A 216 kg spraying drone stands on two upright hoops, and this is one of them, 200 being needed a year. Measured from the floor and the machine's middle, its level top run has its axis at z = 1,020 and is gripped at x = ±200 by 20 mm wide saddles; its legs splay 8° and must stop 15 mm short of skid axes at x = ±464, z = 25, while collars grip each leg between z = 632 and 800 and a cast tee at z = 357 holds a fore-and-aft rung, which ties join to the one opposite, all with 25 mm seats. Each hoop carries 1.06 kN at rest and about 3.6 times that in a hard landing, outdoors among spray chemicals.

The clamps want one constant 25 mm diameter, straight wherever they sit. That suits a single length of stock 6061 tube with two bends and no joints: it is bent in the T4 temper, then aged to T6, and anodised against the chemicals.

The bend radius is 100 mm, four diameters. Each bend turns 82° and uses up 87 mm of straight on either side. The top run is therefore straight to x = 237, past the saddles' edges at 210, and the legs are straight below z = 934, well above the collars.

The wall is 4 mm, for a section modulus of 1,206 mm³. With the ties sharing the spread, I estimate 60 MPa at rest and so about 215 MPa in the hard landing, against a yield of at least 240. That needs a drop test.

The part in FreeCAD (millimetres):

```python
"""Leg hoop. z = 0 is the axis of its top run, 1020 above the floor."""

import math
import FreeCAD as App
import Part
from FreeCAD import Vector

LEG_D = 25
LEG_WALL = 4
LEG_SPLAY = 8
HOOP_Z = 1020
HOOP_BEND = 100
SKID_X = 464
SKID_Z = 25
TEE_STOP = 15


def sin(a): return math.sin(math.radians(a))


def cos(a): return math.cos(math.radians(a))


def tan(a): return math.tan(math.radians(a))


def leg_x(z):
    return SKID_X - (z - SKID_Z) * tan(LEG_SPLAY)


def mirrored(half):
    """The points of a symmetrical line from its half at x > 0."""
    return half + [(-p[0], *p[1:]) for p in reversed(half)]


LEG_END_Z = SKID_Z + TEE_STOP * cos(LEG_SPLAY)

# Each bend turns the tube from the splayed leg to the level top run
half_turn = (90 - LEG_SPLAY) / 2
setback = HOOP_BEND * tan(half_turn)
top_x = leg_x(HOOP_Z)
bend_x = top_x - setback

points = [Vector(*p) for p in mirrored([
    (leg_x(LEG_END_Z), 0, LEG_END_Z - HOOP_Z),
    (top_x + setback * sin(LEG_SPLAY), 0, -setback * cos(LEG_SPLAY)),
    (bend_x + HOOP_BEND * sin(half_turn), 0, HOOP_BEND * (cos(half_turn) - 1)),
    (bend_x, 0, 0),
])]

path = Part.Wire([
    Part.LineSegment(points[0], points[1]).toShape(),
    Part.Arc(points[1], points[2], points[3]).toShape(),
    Part.LineSegment(points[3], points[4]).toShape(),
    Part.Arc(points[4], points[5], points[6]).toShape(),
    Part.LineSegment(points[6], points[7]).toShape(),
])


def rod(radius):
    """A solid round bar along the path."""
    profile = Part.Wire(Part.Circle(points[0], points[1] - points[0], radius).toShape())
    return path.makePipeShell([profile], True, False)


result = rod(LEG_D / 2).cut(rod(LEG_D / 2 - LEG_WALL))
Part.show(result)
```
